A servo motor swings a robot through a gear train, and this part is the first gear, fixed to the motor's shaft. Measured from the shaft's nose face, the shaft has a 22 mm bore 33 mm deep with a slot for a 6 mm key, and an M8 thread beyond it. The nose is 38 mm across. The mating gear has 85 teeth of module 2 at 20°, lies between 32 and 48 mm from the nose, and its axis is 103 mm away. The housing's floor is 53 mm from the nose, and the part goes in through a 60 mm hole. The motor gives 14 N m, and 43 at peak, in both directions. The mesh is on one side only and runs in oil. One goes into each of 1,000 robots a year.

A single mesh pushes this pinion sideways, and that shapes it. At 43 N m the tooth force is 43 / 0.018 / cos 20° = 2.5 kN, and it acts 40 mm from the nose: 102 N m of bending.

So a 30 mm neck stands on the nose face, and an M8 12.9 screw through the middle pulls it tight. With about 31 kN of pull the joint first opens at 31,000 × (30² + 22²) / (8 × 30) = 179 N m. A 22 mm shank centres the pinion, and a 6 mm key takes the torque.

The centre distance gives 18 teeth, just enough to avoid undercut. They are 18 mm wide and overlap the mating gear by 1 mm at each side. The tip ends 49 mm from the nose, so the screw's head would hit the housing floor; I sink it 15 mm.

The blank is turned from 16MnCr5, keyed, hobbed, case-hardened and ground.

CAD program (CadQuery, mm):

```python
"""Waist pinion. Z rises into the motor, and the shaft's nose face is at z = -12."""

import math
import cadquery as cq


def polar(radius, angle):
    return radius * math.cos(math.radians(angle)), radius * math.sin(math.radians(angle))


LEAD_IN = 0.8
CLEAR = {4: 4.5, 5: 5.5, 6: 6.6, 8: 9, 10: 11, 12: 13.5, 16: 17.5, 20: 22}
HEAD = {4: (7, 3), 5: (8.5, 4), 6: (10, 5), 8: (13, 6), 10: (16, 8), 12: (18, 10), 16: (24, 14), 20: (30, 17)}  # ISO 4762: head, key

module, teeth, tip, width = 2, 18, -61, 18
shank, reach = 22, 20
key_width, key_length, key_depth = 6, 20, 3.5
screw, sunk = 8, 15
neck, shoulder = 30, -12


def gear(module, teeth, start, width, phase=0, backlash=0.1):
    """A 20 degree involute spur gear with a tooth at the angle phase."""
    pitch = module * teeth / 2
    base, root, tip = pitch * math.cos(math.radians(20)), pitch - 1.25 * module, pitch + module

    def half_tooth(r):
        pressure = math.acos(min(base / r, 1))
        thickness = (math.pi * module / 2 - backlash) / (2 * pitch)
        return math.degrees(thickness + math.tan(math.radians(20)) - math.radians(20) - math.tan(pressure) + pressure)

    foot = max(base, root)
    radii = (foot, (foot + tip) / 2, tip)
    profile = cq.Workplane("XY", origin=(0, 0, start)).moveTo(*polar(foot, phase - half_tooth(foot)))
    for k in range(teeth):
        mid, after = phase + 360 * k / teeth, phase + 360 * (k + 1) / teeth
        rise, fall = ([polar(r, mid + side * half_tooth(r)) for r in radii] for side in (-1, 1))
        profile = profile.threePointArc(rise[1], rise[2]).lineTo(*fall[2]).threePointArc(fall[1], fall[0])
        if foot > root:
            profile = profile.lineTo(*polar(root, mid + half_tooth(foot))).lineTo(*polar(root, after - half_tooth(foot)))
        profile = profile.lineTo(*polar(foot, after - half_tooth(foot)))
    return profile.close().extrude(width)


top = tip + width

shaft = (
    cq.Workplane("XY", origin=(0, 0, top))
    .circle(neck / 2)
    .extrude(shoulder - top)
    .faces(">Z")
    .workplane()
    .circle(shank / 2)
    .extrude(reach - shoulder)
    .faces(">Z")
    .edges()
    .chamfer(LEAD_IN)
)

keyway_floor = cq.Plane((shank / 2 - key_depth, 0, reach - 4 - key_length / 2), (0, 0, 1), (1, 0, 0))
keyway = cq.Workplane(keyway_floor).slot2D(key_length, key_width).extrude(key_width)

result = (
    gear(module, teeth, tip, width)
    .union(shaft)
    .faces("<Z")
    .workplane(origin=(0, 0, tip))
    .cboreHole(CLEAR[screw], HEAD[screw][0] + 1, sunk)
    .cut(keyway)
)
```
